Design the link that rolls about its own axis and carries a robot's wrist.

From its rear end face:
- Taper roller bearings, 70 mm bore, at 4–24 and 108–128 mm; an 80 mm lip seal at 131–141. The fixed nose ends at 142. On its left, seen from the rear, it has a dimple level with the axis that marks the roll's zero; this link needs one to match.
- Roll gear on the rear end: 70 mm pilot, eight M6 on a 56 mm circle.
- A 32 mm shaft runs through. Its bearings are 42 × 7 mm, at 0–7 and 444–451. Seals: 40 × 7 at 9–16, 42 × 7 at 452–459.
- Wrist joint face at 460: four M8 into the wrist, at (±13, −48) and (±50, 38) from the axis. The wrist must shift about 0.5 mm before tightening, to set its gears. An O-ring in the wrist's own face seals the joint.

Peak loads: 1.7 kN across the tool flange, at 700 mm; 180 N m in roll. Oil at both ends, dry between; dust and hosing outside. We need 1,500 a year.

The part is a bearing journal at one end and a flange at the other, with a hollow beam between. I cast it in ductile iron, so that the journals and the seal track can be ground on the casting itself. Aluminium would need a steel sleeve there.

The weakest section is the front journal, 70 mm outside and 54 mm inside. The tool's force acts 572 mm beyond it: 1,700 × 0.572 = 970 N m, over 21,700 mm³, gives 45 MPa.

In front of the nose the tube widens to a collar of about 144 mm, which shields the seal. It then tapers to about 90 mm wide, with walls of about 8 to 10 mm round a cored room, and flares to 138 mm at the wrist. The wall is thinner in two places: about 7 mm at the sides just in front of the collar, and 5.5 mm above the lower screw pocket. Even a ring of 5.5 mm all round, 82 mm outside and 71 mm inside, would carry the pocket's 1,700 × 0.298 = 507 N m at 21 MPa.

Both ends are bored for the shaft's bearings and seals. The four wrist holes are 9 mm for M8, which gives the shift. Pockets milled behind them let the screw heads in.

CAD program (FreeCAD, mm):

```python
"""Forearm. Its axis is X, toward the wrist, and Z is up. The rear end face lies at x = 180, so x is 180 more than the distance from that face."""

import FreeCAD as App
import Part
from FreeCAD import Vector
import math


def polar(radius, angle, about=(0, 0)):
    return about[0] + radius * math.cos(math.radians(angle)), about[1] + radius * math.sin(math.radians(angle))


def circle_of(count, radius, first=0, about=(0, 0)):
    return [polar(radius, first + 360 * k / count, about) for k in range(count)]


def oblong(u0, u1, v0, v1, radius=0):
    return [(u0, v0, radius), (u1, v0, radius), (u1, v1, radius), (u0, v1, radius)]


def both_sides(half):
    """The points of the +u side, followed by their mirror images."""
    return [*half, *((-p[0], *p[1:]) for p in reversed(half) if p[0])]


def ridged(u0, u1, v0, v1, parting, radius=0):
    """An oblong whose two ends in u rise to a ridge at v = parting, as draft for a pull along v."""
    rise = max(v1 - parting, parting - v0) * math.tan(math.radians(DRAFT))
    return [(u0, v0, radius), (u1, v0, radius), (u1 + rise, parting), (u1, v1, radius), (u0, v1, radius), (u0 - rise, parting)]


def stepped(start, *steps):
    """(diameter, z) points of a shaft or bore that runs from start through (diameter, end) steps."""
    ends = [start, *(z for _, z in steps)]
    return [p for (d, z), before in zip(steps, ends) for p in ((d, before), (d, z))]


FOREARM = 795
DRAFT = 2
STOCK = 3
EDGE = 0.5
SEAT = 0.01
TUBE_REAR, COLLAR, WRIST_LENGTH = 180, 324, 155
WRIST_SEAM = FOREARM - WRIST_LENGTH
WRIST_FLANGE = (69, 57, 38)
FOREARM_ROWS = [(338, 55, 57, 53), (365, 50, 53, 48), (400, 47, 51, 45), (440, 45, 49, 43), (480, 44, 47, 42), (520, 43, 45, 41), (555, 42, 44, 40), (580, 43, 44, 39), (598, 48, 46, 38), (612, 59, 52, 38), (622, 68, 56, 38)]  # x, half width, half height, radius
FOREARM_NECK = [(0, TUBE_REAR - 5), (38, TUBE_REAR - STOCK), (38, 296, 10), (43, 304, 6), (43, COLLAR - 4, 3), (72, COLLAR - 2.5), (72, 339, 6), (56, 346, 14), (46, 362), (0, 362)]
FOREARM_ROOM = [(0, 138), (16, 140), (16, 198, 4), (27, 208, 8), (27, 316, 20), (44, 350, 20), (38.5, 440, 200), (35.5, 560, 100), (35.5, 596, 14), (16, 612, 5), (16, 680), (0, 682)]
JOURNAL_SEAT = (70 + SEAT) / 2
JOURNAL = [
    (0, TUBE_REAR), (JOURNAL_SEAT - EDGE, TUBE_REAR), (JOURNAL_SEAT, TUBE_REAR + EDGE), (JOURNAL_SEAT, 206),
    (34.5, 206), (34.5, 286), (JOURNAL_SEAT, 286), (JOURNAL_SEAT, 308),
    (40 - EDGE, 308), (40, 308 + EDGE), (40, COLLAR),
]  # radius, x
REAR_SEAL = (32, 40, 7)
REAR_SEAL_AT = 196
WRIST_SCREWS = both_sides([(13, -48), (50, 38)])


def point(axis, level, at=(0, 0)):
    """(u, v) is (y, z) on an X face, (x, z) on a Y face and (x, y) on a Z face."""
    return Vector(*{"X": (level, at[0], at[1]), "Y": (at[0], level, at[1]), "Z": (at[0], at[1], level)}[axis])


def outline(axis, level, corners):
    """A closed wire round (u, v, radius) corners."""
    bends = []
    for before, here, after in zip([corners[-1], *corners], corners, [*corners[1:], corners[0]]):
        at, radius = point(axis, level, here), here[2] if len(here) > 2 else 0
        if radius:
            a = (point(axis, level, before) - at).normalize()
            b = (point(axis, level, after) - at).normalize()
            half = a.getAngle(b) / 2
            reach = radius / math.tan(half)
            middle = (a + b).normalize() * (radius / math.sin(half) - radius)
            bends.append((at + a * reach, at + middle, at + b * reach))
        else:
            bends.append((at,))
    edges = []
    for bend, following in zip(bends, [*bends[1:], bends[0]]):
        if len(bend) > 1:
            edges.append(Part.Arc(*bend).toShape())
        edges.append(Part.LineSegment(bend[-1], following[0]).toShape())
    return Part.Wire(edges)


def prism(axis, corners, start, end):
    """An outline extruded along an axis."""
    return Part.Face(outline(axis, start, corners)).extrude(point(axis, end - start))


def spun(corners):
    """A (radius, x, corner radius) section revolved about the X axis."""
    profile = outline("Z", 0, [(p[1], p[0], *p[2:]) for p in corners])
    return Part.Face(profile).revolve(Vector(0, 0, 0), Vector(1, 0, 0), 360)


def bore(level, way, *steps):
    """A stepped seat: (diameter, depth) from the widest on, with a lead-in at its mouth."""
    rim = [(d / 2, level + way * z) for d, z in stepped(0, *steps)]
    rim[:1] = [(rim[0][0] + EDGE, level), (rim[0][0], level + way * EDGE)]
    return spun([(0, level), *rim, (0, rim[-1][1])])


def rounded(half_u, half_v, radius):
    """A rounded oblong whose sides rise to a ridge on the v axis, as draft."""
    return both_sides([(0, -half_v), (half_u, -half_v + half_u / 36, radius), (half_u, half_v - half_u / 36, radius), (0, half_v)])


def forearm_skin():
    body = Part.makeLoft([outline("X", x, rounded(*sizes)) for x, *sizes in FOREARM_ROWS], True, False, False, 8)
    neck = spun(FOREARM_NECK)
    flange = prism("X", rounded(*WRIST_FLANGE), 615, 650).common(prism("Z", ridged(621.5, WRIST_SEAM + 2, -75, 75, 0), -70, 70))

    # Both halves of the drafted panel, whose outline lies in the parting plane
    inset = 52 * math.tan(math.radians(DRAFT))
    root = oblong(368, 606, -22, 22, 18)
    tip = oblong(368 + inset, 606 - inset, -22 + inset, 22 - inset, 18 - inset)
    left, right = [Part.makeLoft([outline("Y", 0, root), outline("Y", y, tip)], True, True) for y in (-52, 52)]
    taper = prism("Z", [(360, -51), (610, -44), (610, 44), (360, 51)], -30, 30)
    panel = left.fuse(right).common(taper)

    for piece in (neck, flange, panel):
        body = body.fuse(piece).removeSplitter()
    return body


def make_forearm():
    body = forearm_skin().cut(spun(FOREARM_ROOM))
    body = body.cut(spun([(75, TUBE_REAR - 8), (0, TUBE_REAR - 8), *JOURNAL, (75, COLLAR)]))

    wrist_face = Part.makeCylinder(90, 8, Vector(WRIST_SEAM, 0, 0), Vector(1, 0, 0))
    screw_seat = WRIST_SEAM - 14
    screw_pockets = [
        prism("Z", oblong(582, screw_seat, -26, 26, 4.5), -41, -58),
        *(prism("Z", oblong(582, screw_seat, v - 20, v + 20, 4.5), 31, 58) for v in (-58.5, 58.5)),
    ]
    for pocket in (wrist_face, *screw_pockets):
        body = body.cut(pocket)

    body = body.cut(bore(TUBE_REAR, 1, (42 - SEAT, 7), (REAR_SEAL[1], REAR_SEAL_AT - TUBE_REAR), (37, 28)))
    body = body.cut(bore(WRIST_SEAM, -1, (42 - SEAT, 16), (37, 38)))

    # M6, 13 deep, drilled 5 mm
    tap = spun([(0, 0), (3, 0), (3, 13), (2.5, 13), (2.5, 15), (0, 16.5)])
    holes = [tap.translated(Vector(TUBE_REAR, y, z)) for y, z in circle_of(8, 28)]
    # the wrist slides in these to set both input meshes
    holes += [Part.makeCylinder(4.5, 14, Vector(screw_seat, y, z), Vector(1, 0, 0)) for y, z in WRIST_SCREWS]
    # A dimple that lines up with that of the next link when the axis stands at zero; the revolution counters are set by it.
    mark = spun([(0, 0), (2.5, 0), (2, 0.5), (2, 3), (0, 4.2)])
    holes.append(mark.rotated(Vector(0, 0, 0), Vector(0, 0, 1), -90).translated(Vector(330, 72, 0)))
    for hole in holes:
        body = body.cut(hole)
    return body.removeSplitter()


result = make_forearm()
Part.show(result)
```
